Middle section of a 39.5 x 20 mm model-car servo, carrying motor, sensor and lower gear supports. Datum: centre of the servo's underside; x toward the output, z up, mm.

- Height: z 2.8 to 23.
- Housing above: socket radius 8.75, ends centred at x ±10.2; four M2 screws on 35.2 x 15.4.
- Cover below: M1.6 screws, same pattern. Both joints splash-tight.
- Motor: 16 x 15, x -8.45, front z 18.9, 6 mm boss, two screws 10 apart, 4 W heat.
- Bridge above motor: foot 14 x 4, underside z 19.9.
- Bush: 4.5 mm seat, x -0.2, flange on z 20.65. Wheel above it: radius 7.2.
- Output, x 10.2: two 6 mm bore bearings from z 22.45, 570 N. Its gear: radius 8.6 from z 24.35.
- Sensor under output: 11 mm body, face z 17.6, 5 mm pilot 1.5 high, one M1.6 screw at x 5.11, y 5.09, 3 mm shaft passing upward.
- Board: top z 3.65, end radius 7.9.
- Lead exit at +x.
- 1,500 yearly.

Bearing load, motor heat and close seats in one part point to 6061-T6, milled in two clampings. Gear floor, lip, post and grooves are cut from above, the motor and sensor rooms from below.

The motor sits in a 16.1 mm bore, close enough to pass its heat on. That leaves a 1.95 mm side wall, or 1.15 mm behind the 0.8 mm cooling grooves.

The lip enters the housing with 0.015 mm play, since it sets the gear centres, and has a seal groove at its foot. Under the output gear it drops to z 24.15 and clears the teeth by 0.2 mm.

A post holds the lower bearings. It is bored 3.2 mm for the sensor's shaft. 570 N acts 4.8 mm above its foot, which gives about 90 MPa there. A flat on the post clears the neighbouring wheel by 0.1 mm.

The part in CadQuery (millimetres):

```python
"""Middle case."""

import math
import cadquery as cq


class Gear:
    """A 20 degree involute spur gear."""

    def __init__(self, module, teeth):
        self.module = module
        self.teeth = teeth

    @property
    def pitch_r(self):
        return self.module * self.teeth / 2


MOTOR_PINION, FIRST_WHEEL = Gear(0.3, 8), Gear(0.3, 47)
THIRD_PINION, OUTPUT_WHEEL = Gear(0.4, 10), Gear(0.4, 42)
OUTPUT_X = 10.2
MIDDLE_X = OUTPUT_X - OUTPUT_WHEEL.pitch_r - THIRD_PINION.pitch_r
MOTOR_X = MIDDLE_X - FIRST_WHEEL.pitch_r - MOTOR_PINION.pitch_r
LENGTH, WIDTH, CORNER_R = 39.5, 20, 1
COVER_Z = 2.8
SEAM_Z = 23
LEAD_IN = 0.3
FINE_LEAD_IN = 0.15
GROOVES, GROOVE_Z, GROOVE_PITCH, GROOVE_W, GROOVE_DEPTH, GROOVE_R = 5, 7.4, 3.15, 1.5, 0.8, 1.5
SCREW_PITCH = (35.2, 15.4)
TOP_SCREW_D = 2
SMALL_SCREW_D = 1.6
SMALL_CLEAR_D = 1.8
THREAD_PITCH = {1.6: 0.35, 2: 0.4, 3: 0.5}
CASE_THREAD_DEPTH, CASE_DRILL_DEPTH = 4.7, 6
CAVITY_R, LIP_PLAY, LIP_INNER_R, LIP_Z, LOW_LIP_X, LOW_LIP_Z = 8.75, 0.015, 7.4, 25, 5, 24.15
FLOOR_Z = 20.65
SEAL_GROOVE_W = 0.75
SEAL_GROOVE_DEPTH = 0.45
SEAL_SEAT_R = CAVITY_R - LIP_PLAY - SEAL_GROOVE_DEPTH
RECESS_R = 8.1
LEDGE_Z = 3.65
SENSOR_ROOM_R, SENSOR_Z = 7.5, 17.6
NOTCH_W, NOTCH_Z = 6, 6.7
MOTOR_Z = 18.9
MOTOR_BORE_D = 16.1
MOTOR_BOSS_D = 6
MOTOR_SCREW_PITCH = 10
LARGE_BUSH = (3, 4.5)
SLIP = 0.01
BRIDGE_Z = 19.9
FOOT_L = 14
FOOT_W = 4
BRIDGE_CLEAR_D = 8
OUTPUT_Z = 22.45
LOWER_BEARING = (6, 12, 3)
BEARING_RELIEF = 0.2
POST_D, POST_FLAT, POST_Z, POST_HOLE_D = 7, 3.1, 28.35, 3.2
POST_JOURNAL_D = LOWER_BEARING[0] - SLIP
POT_PILOT_D = 5
POT_PILOT_H = 1.5
POT_LUG_R = 7.2
POT_LUG_ANGLE = 135


def polar(radius, degrees):
    return radius * math.cos(math.radians(degrees)), radius * math.sin(math.radians(degrees))


def level(z, x=0.0):
    return cq.Workplane("XY", origin=(x, 0, z))


def stadium(radius, z, top):
    """A block with the outline of the case joints."""
    return level(z).slot2D(2 * OUTPUT_X + 2 * radius, 2 * radius).extrude(top - z)


def cylinder(d, x, z, top):
    return level(z, x).circle(d / 2).extrude(top - z)


def bearing_post():
    """The bearing post, with a flat that clears the first wheel."""
    height = OUTPUT_Z - FLOOR_Z
    flat = level(FLOOR_Z, OUTPUT_X - POST_FLAT - POST_D / 2).rect(POST_D, POST_D).extrude(height)
    return cylinder(POST_D, OUTPUT_X, FLOOR_Z, OUTPUT_Z).cut(flat)


def tapped_hole(d, thread_depth, drill_depth):
    """A blind tapped hole that points down from the origin, with its drill point."""
    core_r = (d - THREAD_PITCH[d]) / 2
    point = core_r / math.tan(math.radians(70))
    return (
        cq.Workplane("XZ")
        .polyline([(0, 0), (0, -drill_depth), (core_r, point - drill_depth), (core_r, -thread_depth), (d / 2, -thread_depth), (d / 2, 0)])
        .close()
        .revolve(360, (0, 0), (0, 1))
    )


lug_x, lug_y = polar(POT_LUG_R, POT_LUG_ANGLE)

case = level(COVER_Z).rect(LENGTH, WIDTH).extrude(SEAM_Z - COVER_Z).edges("|Z").fillet(CORNER_R)

# cooling grooves
groove_core = (
    cq.Workplane("XY")
    .rect(LENGTH - 2 * GROOVE_DEPTH, WIDTH - 2 * GROOVE_DEPTH)
    .extrude(GROOVE_W)
    .edges("|Z")
    .fillet(GROOVE_R)
)
groove = cq.Workplane("XY").rect(LENGTH + 2, WIDTH + 2).extrude(GROOVE_W).cut(groove_core)
for k in range(GROOVES):
    case = case.cut(groove.translate((0, 0, GROOVE_Z + GROOVE_PITCH * k)))

# locating lip with its seal groove, and the gear floor
case = (
    case.union(stadium(SEAL_SEAT_R, SEAM_Z, SEAM_Z + SEAL_GROOVE_W))
    .union(stadium(CAVITY_R - LIP_PLAY, SEAM_Z + SEAL_GROOVE_W, LIP_Z))
    .faces(">Z")
    .edges()
    .chamfer(LEAD_IN)
    .cut(stadium(LIP_INNER_R, FLOOR_Z, LIP_Z))
)

# the lip is lower under the output gear
case = case.cut(level(LOW_LIP_Z, LOW_LIP_X).box(LENGTH, WIDTH, LIP_Z - LOW_LIP_Z, centered=(False, True, False)))

# post for the lower bearings
case = (
    case.union(bearing_post())
    .union(cylinder(POST_JOURNAL_D, OUTPUT_X, OUTPUT_Z, POST_Z))
    .faces(">Z")
    .edges()
    .chamfer(LEAD_IN)
)

# seats of the bridge and the bush
case = (
    case.cut(level(BRIDGE_Z, MOTOR_X).slot2D(FOOT_L, FOOT_W, 90).extrude(FLOOR_Z - BRIDGE_Z))
    .cut(cylinder(BRIDGE_CLEAR_D, MOTOR_X, BRIDGE_Z, FLOOR_Z))
    .cut(cylinder(LARGE_BUSH[1], MIDDLE_X, SENSOR_Z, FLOOR_Z))
    .edges(cq.selectors.NearestToPointSelector((MIDDLE_X, 0, FLOOR_Z)))
    .chamfer(FINE_LEAD_IN)
)

# board recess, motor bore, sensor room and lead notch
sensor_room = (
    level(COVER_Z, (MOTOR_X + OUTPUT_X) / 2)
    .slot2D(OUTPUT_X - MOTOR_X + 2 * SENSOR_ROOM_R, 2 * SENSOR_ROOM_R)
    .extrude(SENSOR_Z - COVER_Z)
)
motor_screws = (
    level(COVER_Z, MOTOR_X)
    .pushPoints([(0, -MOTOR_SCREW_PITCH / 2), (0, MOTOR_SCREW_PITCH / 2)])
    .circle(SMALL_CLEAR_D / 2)
    .extrude(FLOOR_Z - COVER_Z)
)
lug_hole = level(SENSOR_Z, OUTPUT_X).moveTo(lug_x, lug_y).circle(SMALL_SCREW_D / 2).extrude(FLOOR_Z - SENSOR_Z)
notch = level(COVER_Z, LENGTH / 2).rect(NOTCH_W, NOTCH_W).extrude(NOTCH_Z - COVER_Z)
case = (
    case.cut(stadium(RECESS_R, COVER_Z, LEDGE_Z))
    .cut(sensor_room)
    .cut(cylinder(MOTOR_BORE_D, MOTOR_X, COVER_Z, MOTOR_Z))
    .cut(cylinder(MOTOR_BOSS_D, MOTOR_X, COVER_Z, FLOOR_Z))
    .cut(motor_screws)
    .cut(cylinder(POT_PILOT_D, OUTPUT_X, SENSOR_Z, SENSOR_Z + POT_PILOT_H + BEARING_RELIEF))
    .cut(cylinder(POST_HOLE_D, OUTPUT_X, SENSOR_Z, POST_Z))
    .cut(lug_hole)
    .cut(notch)
)

# threads of the case screws
top_thread = tapped_hole(TOP_SCREW_D, CASE_THREAD_DEPTH, CASE_DRILL_DEPTH).translate((0, 0, SEAM_Z))
cover_thread = (
    tapped_hole(SMALL_SCREW_D, CASE_THREAD_DEPTH, CASE_DRILL_DEPTH)
    .rotate((0, 0, 0), (1, 0, 0), 180)
    .translate((0, 0, COVER_Z))
)
for x in (-SCREW_PITCH[0] / 2, SCREW_PITCH[0] / 2):
    for y in (-SCREW_PITCH[1] / 2, SCREW_PITCH[1] / 2):
        case = case.cut(top_thread.translate((x, y, 0))).cut(cover_thread.translate((x, y, 0)))

result = case
```
